A small circuit board is held at its front by two magnets on top of a battery cell, and its rear half needs support so that a finger's press does not tip it. From the board's centre, the magnets are 8.5 mm forward and the rear edge is 11 mm back. The gap to the cell's cover is 2.0 mm. The cover is flat to 6.5 mm either side of the centre line, and pins hang from the board out to 3.2 mm. The board must lift off the cell freely, many times. One support goes on each side, which makes 40 a year.

The support has to fill 2.0 mm, give a little, and stay with the board when it is lifted. Foam tape with adhesive on one face does that: it sticks to the board and stands dry on the cell, so only the magnets resist lifting.

The strip between the pins and the end of the flat is 3.3 mm wide. A foot 2.4 mm wide, centred 5.2 mm from the middle, spans 4.0 to 6.4 mm and clears both. It is 8 mm long and sits from 2 to 10 mm behind the board's centre, so it backs up most of the rear half.

The thickness equals the gap, which keeps the board level without prying at the magnets. The feet are laser-cut from sheet, with corners of 0.5 mm radius.

The part in FreeCAD (millimetres):

```python
"""Board tape: one foot, from the middle of its dry face, which stands on the cell.

That middle lies 6 mm behind the board's centre and 5.2 mm to the side.
"""

import FreeCAD as App
import Part
from FreeCAD import Vector

SHEET_CORNER = 0.5
FILM_T = 0.1  # the yellow tape in which the cell is wrapped
TERMINAL_H = 1.0
LAND_T = 0.1
BOARD_GAP = LAND_T + 2 * TERMINAL_H
TAPE_L = 8.0
TAPE_W = 2.4
TAPE_T = BOARD_GAP - FILM_T
length = TAPE_L
width = TAPE_W
thickness = TAPE_T

sheet = Part.makeBox(length, width, thickness, Vector(-length / 2, -width / 2, 0))
upright = [e for e in sheet.Edges if e.BoundBox.ZLength > thickness / 2]
sheet = sheet.makeFillet(SHEET_CORNER, upright)

result = sheet
Part.show(result)
```
